Each rotor of a small drone has two blades that fold. This part sits on the motor's bell and carries them. Datum: rotor axis, z up from the bell's top face; mm.

- Bell: two bosses 3.6 across and 0.8 high at x ±5.75, each with an M2 thread. The 2 mm shaft stands 1.8 above the face.
- Blades: roots 2 thick and 7 across, bored 4.4, turning about x ±5.75. They must swing freely when all is tight.
- A separate bar lies over the blades. Two M2 screws pass through bar and hub into the bell.
- Loads at 9,600 rpm: 23 N outward from each blade, 7 mN m of torque, 0.67 N of thrust.
- 800,000 a year, alike for both directions of rotation.

Screws that clamp the stack must not clamp the blades. So the hub has two posts, 4.2 mm across and 2.2 mm high, and the bar lands on these. A 2 mm blade root keeps 0.2 mm of play in height and 0.2 mm on its bore.

The blade's 23 N crosses a post with a 2.2 mm screw hole, a ring of 10 mm²: 2.3 MPa in shear, even if the screw helps nothing. It pulls 1.1 mm above the post's foot, so it also bends the post: 25 N mm on a section modulus of 6.7 mm³, or 3.8 MPa. Glass-filled nylon carries both easily and keeps the posts stiff and round. The part is moulded.

The body is a rounded bar 2 mm thick and 7.2 mm wide, about as wide as the blade roots, with sides that slope in toward the bell. Underneath, two sockets, 3.7 mm across and 0.9 mm deep, fit over the bell's bosses. Torque passes there as 7/11.5 = 0.6 N a side, not through the screws' threads. A 2.1 mm hole clears the shaft.

CAD program (CadQuery, mm):

```python
"""Hub."""

from math import radians, tan
import cadquery as cq

FINE_DRAFT = 0.6  # on the sockets, degrees; posts and through holes are straight
PLAY = 0.2  # between moulded pieces that move
SHAFT_D = 2
BELL_TOP = 10.3
BELL_BOSS = (3.6, 0.8)  # keys the hub
PIVOT = 5.75
HUB_WIDTH = 7.2
HUB_THICK = 2
HUB_POST = 4.2
BLADE_ROOT = 2
BLADE_Z = BELL_TOP + HUB_THICK
BAR_Z = BLADE_Z + BLADE_ROOT + PLAY

pivots = [(-PIVOT, 0), (PIVOT, 0)]


def hub_sockets():
    """A socket at each screw's free hole for one of the bell's bosses."""
    depth = BELL_BOSS[1] + 0.1
    wide = (BELL_BOSS[0] + 0.1) / 2 + depth * tan(radians(FINE_DRAFT))
    return cq.Workplane("XY").pushPoints(pivots).circle(wide).extrude(depth, taper=FINE_DRAFT)


hub = (
    cq.Workplane("XY", origin=(0, 0, HUB_THICK))
    .slot2D(2 * PIVOT + HUB_WIDTH, HUB_WIDTH)
    .extrude(-HUB_THICK, taper=12)
    .faces(">Z")
    .workplane(origin=(0, 0, 0))
    .pushPoints(pivots)
    .circle(HUB_POST / 2)
    .extrude(BAR_Z - BLADE_Z)  # the blades turn on these posts
    .cut(hub_sockets())
    .faces(">Z")
    .workplane(origin=(0, 0, 0))
    .pushPoints(pivots)
    .hole(2.2)
    .faces(">Z")
    .workplane(origin=(0, 0, 0))
    .pushPoints([(0, 0)])
    .hole(SHAFT_D + 0.1)
)

result = hub
```
